Design the central chassis frame of a small toy quadcopter, 200,000 a year, which crashes often; the frame may be no more than 100 mm across. Measured from the floor under its centre, four arms point to rotor axes at (±62.5, 0) and (0, ±58.5). Each arm has a root 5.2 mm wide, from z 15 to 21.25, that starts 22.5 mm from its axis, runs 10.7 mm inward with half a degree of taper, and has a sprung tooth 0.55 mm high on top, 1.7 to 3.1 mm in; a landing pushes each axis up with 6.5 N, and two 0.8 mm leads, plug already on, leave each root. Above lies a 40 × 34 mm circuit board at z 24.5, with 1.9 mm holes at (±17, ±14) and plugs hanging 5.7 mm below it; straps over a foam body are screwed down at (±26.5, ±14), z 35.9, and a belly cover closes the frame at z 15, screwed at the same four points. Pairs of 0.5 mm leads to two light strips and a mist unit pass out through the side walls at (21, ±19.5) and (-21, -19.5), at about z 17. An insulating sheet, 0.1 mm thick, has an ear on each side, from x 5.5 to 12.5, that is pinched between frame and cover. The cell and its door slide forward under the nose socket: the cell to x 31.2 with its top at z 14.25, level with the cover's lower face, and the door to x 32.3 with its rim at z 14.1.

Each arm brings 6.5 N × 22.5 mm = 146 N mm into the frame. Over a 10.7 mm root that is a couple of about 14 N, so opposite sockets are joined straight across by twin beams, 1 mm thick, which arch over the leads.

It is injection-moulded in PP, which bends in a crash. Side cores form the four socket bores. These are 0.045 mm a side tighter than the roots and only centre the arms; the tooth in its window holds them, and a pin through that window frees them. A 1.8 mm slit under each socket lets the leads in from below with their plug on.

The walls and deck are 0.85 mm thick. The deck is cut away where the board's plugs hang through. Four 3.6 mm posts rise to the straps and take screws at both ends. The board sits on two screw posts and two pegs, so two screws are enough.

The model, in CadQuery:

```python
"""Frame."""

import math
import cadquery as cq

DRAFT = 1
CORE_DRAFT = 0.5  # bores, ribs and posts
SHUT_DRAFT = 3  # where the halves of a mould shut on each other
PILOT_D = 1.35
GRIP = 0.045  # a side, on press fits
ROTOR_X, ROTOR_Y = 62.5, 58.5
ROTORS = {"nose": (ROTOR_X, 0, 0), "right": (0, -ROTOR_Y, -90), "tail": (-ROTOR_X, 0, 180), "left": (0, ROTOR_Y, 90)}
HUMP_TOP = 37
STRAP_X = 26.5
STRAP_Y = 14
POSTS = [(sx * STRAP_X, sy * STRAP_Y) for sx in (1, -1) for sy in (1, -1)]
POST_D, POST_TOP = 3.6, HUMP_TOP - 1.1
ARM_L, ARM_W, ARM_LOW, ARM_TOP, ARM_ROOF = 33.2, 5.2, 15, 21.25, 0.85
TONGUE_END = -24.2
TOOTH_L = 1.4
FRAME_L, FRAME_W, FRAME_R, FRAME_LOW, FRAME_TOP = 58, 39, 6, ARM_LOW, ARM_TOP + ARM_ROOF
FRAME_WALL, BEAM_T, BEAM_ARCH = 0.85, 1, 1.2
SOCKET_END, SOCKET_W, SOCKET_SLIT = 22.5, 7.4, 1.8  # from the rotor axis; outside width; way in for the leads
RAMP_L, RAMP_H = 7, 0.25  # under the nose socket, where the cell and its door slide in
WIRE_GATES, GATE_W, GATE_H = [(21, FRAME_W / 2), (21, -FRAME_W / 2), (-21, -FRAME_W / 2)], 3, 4
SHEET_T = 0.1
SHEET_EARS = (5.5, 12.5)  # pinched between frame and cover
BOARD_L = 40
BOARD_W = 34
BOARD_Z = 24.5
BOARD_SCREWS, BOARD_PEGS, BOARD_HOLE_D = [(17, 14), (-17, -14)], [(17, -14), (-17, 14)], 1.9


def pin(d, z0, z1, draft=CORE_DRAFT):
    """A round boss or hole along z: diameter d at z0, narrowing toward z1."""
    length = abs(z1 - z0)
    tip = d / 2 - length * math.tan(math.radians(draft))
    return cq.Solid.makeCone(d / 2, tip, length, cq.Vector(0, 0, z0), cq.Vector(0, 0, z1 - z0))


def pad(x0, x1, width, z0, z1, draft=DRAFT, radius=0.0):
    """A block or pocket along z: x0 to x1 and width at z0, narrowing toward z1."""
    length, high, way = abs(x1 - x0), abs(z1 - z0), math.copysign(1, z1 - z0)
    lean = high * math.tan(math.radians(draft))
    corner = cq.Plane((min(x0, x1), way * width / 2, z0), (1, 0, 0), (0, -way, 0))
    block = cq.Workplane(corner).wedge(length, high, width, lean, lean, length - lean, width - lean, centered=False)
    if radius:
        block = block.edges("not #Z").fillet(radius)
    return block.val()


def spread(shape, places):
    """Copies of a shape, one at each place."""
    return cq.Workplane("XY").pushPoints(places).eachpoint(lambda loc: shape.moved(loc))


def rotor_place(name):
    x, y, heading = ROTORS[name]
    return cq.Location((x, y, 0), (0, 0, 1), heading)


def arm_root(ease=0.0, beyond=0.0):
    """The arm's tapered root, or eased, the bore of its socket."""
    ends = []
    for along in (SOCKET_END - ARM_L, beyond):
        grow = ease + along * math.tan(math.radians(CORE_DRAFT))
        x, low, top = along - SOCKET_END, ARM_LOW - grow, ARM_TOP + grow
        half_low = ARM_W / 2 + grow
        half_top = half_low - (top - low) * math.tan(math.radians(CORE_DRAFT))
        corners = [(x, -half_low, low), (x, half_low, low), (x, half_top, top), (x, -half_top, top)]
        ends.append(cq.Wire.makePolygon([cq.Vector(*p) for p in corners], close=True))
    return cq.Solid.makeLoft(ends, True)


def socket_start(name):
    """Where an arm's socket leaves the frame's wall, measured from the rotor axis."""
    return FRAME_L / 2 - ROTOR_X if ROTORS[name][0] else FRAME_W / 2 - ROTOR_Y


BEAMS = [(FRAME_L, 0), (FRAME_W, 90)]  # length, heading

frame = cq.Workplane(obj=pad(-FRAME_L / 2, FRAME_L / 2, FRAME_W, FRAME_LOW, FRAME_TOP, DRAFT, FRAME_R))
for name in ROTORS:
    place = rotor_place(name)
    frame = frame.union(pad(socket_start(name) - 1, -SOCKET_END, SOCKET_W, FRAME_LOW, FRAME_TOP).moved(place))
    frame = frame.union(pad(-ARM_L, -SOCKET_END, SOCKET_W, FRAME_LOW, FRAME_LOW - ARM_ROOF).moved(place))

# the nose socket's floor starts behind the belly cover's face, so that no edge meets the cell or its door
ramp = (
    cq.Workplane("XZ", origin=(ROTOR_X - ARM_L, 0, FRAME_LOW - ARM_ROOF))
    .polyline([(0, 0), (RAMP_L, 0), (0, RAMP_H)])
    .close()
    .extrude(SOCKET_W, both=True)
)
frame = (
    frame.cut(ramp)
    .cut(pad(FRAME_WALL - FRAME_L / 2, FRAME_L / 2 - FRAME_WALL, FRAME_W - 2 * FRAME_WALL, FRAME_LOW, ARM_TOP, DRAFT, FRAME_R - FRAME_WALL))
    .cut(pad(-BOARD_L / 2, BOARD_L / 2, 23, FRAME_LOW, FRAME_TOP, 0, 1))  # window for the board's sockets
    .cut(pad(-26.5, 26.5, 19, FRAME_LOW, FRAME_TOP, 0, 1))
    .cut(pad(-14.5, 14.5, BOARD_W + 1, FRAME_LOW, FRAME_TOP, 0, 1))
)

for length, heading in BEAMS:  # twin beams join opposite sockets, and arch over the motors' leads
    turn = cq.Location((0, 0, 0), (0, 0, 1), heading)
    twins = [turn * cq.Location((0, side * (ARM_W + BEAM_T - 0.1) / 2, 0)) for side in (-1, 1)]
    arch = (
        cq.Workplane("XZ", origin=(0, 0, FRAME_LOW))
        .polyline([(2 - length / 2, 0), (length / 2 - 2, 0), (length / 2 - 5, BEAM_ARCH), (5 - length / 2, BEAM_ARCH)])
        .close()
        .extrude(BEAM_T, both=True)
        .val()
    )
    frame = (
        frame.union(spread(pad(0.3 - length / 2, length / 2 - 0.3, BEAM_T, FRAME_TOP, FRAME_LOW + SHEET_T, CORE_DRAFT), twins))
        .union(spread(pad(2 - length / 2, length / 2 - 2, BEAM_T, FRAME_TOP, FRAME_TOP + BEAM_ARCH, CORE_DRAFT), twins))
        .cut(spread(arch, twins))
    )

for name in ROTORS:
    place = rotor_place(name)
    frame = (
        frame.cut(pad(socket_start(name) - 1.2, 0.06 - ARM_L, ARM_W - 0.2, FRAME_LOW, ARM_TOP, CORE_DRAFT).moved(place))
        .cut(arm_root(-GRIP, 1).moved(place))
        .cut(pad(-ARM_L - 1, 1 - SOCKET_END, SOCKET_SLIT, FRAME_LOW - ARM_ROOF, FRAME_LOW + 0.2, 0).moved(place))  # the lead is laid in from below, with its plug on
        .cut(pad(TONGUE_END - TOOTH_L - 0.4, TONGUE_END + 0.05, 2, ARM_TOP - 0.2, FRAME_TOP, 0).moved(place))  # a pin through this window frees the arm
    )

frame = (
    frame.cut(spread(pad(-GATE_W / 2, GATE_W / 2, 4, FRAME_LOW, FRAME_LOW + GATE_H, SHUT_DRAFT), WIRE_GATES))
    .cut(pad(SHEET_EARS[0] - 0.2, SHEET_EARS[1] + 0.2, FRAME_W + 2, FRAME_LOW, FRAME_LOW + SHEET_T, 0))
    .union(spread(pin(POST_D, FRAME_TOP, POST_TOP), POSTS))
    .union(spread(pin(POST_D, ARM_TOP, FRAME_LOW), POSTS))
    .cut(spread(pin(PILOT_D + 0.05, POST_TOP, POST_TOP - 6), POSTS))
    .cut(spread(pin(PILOT_D + 0.05, FRAME_LOW, FRAME_LOW + 6), POSTS))
    .union(spread(pin(3.6, FRAME_TOP, BOARD_Z), BOARD_SCREWS + BOARD_PEGS))
    .union(spread(pin(3.6, ARM_TOP, BOARD_Z - 6), BOARD_SCREWS))
    .cut(spread(pin(PILOT_D + 0.05, BOARD_Z, BOARD_Z - 5), BOARD_SCREWS))
    .union(spread(pin(BOARD_HOLE_D - 0.15, BOARD_Z, BOARD_Z + 1.4, 3), BOARD_PEGS))
)

result = frame
```
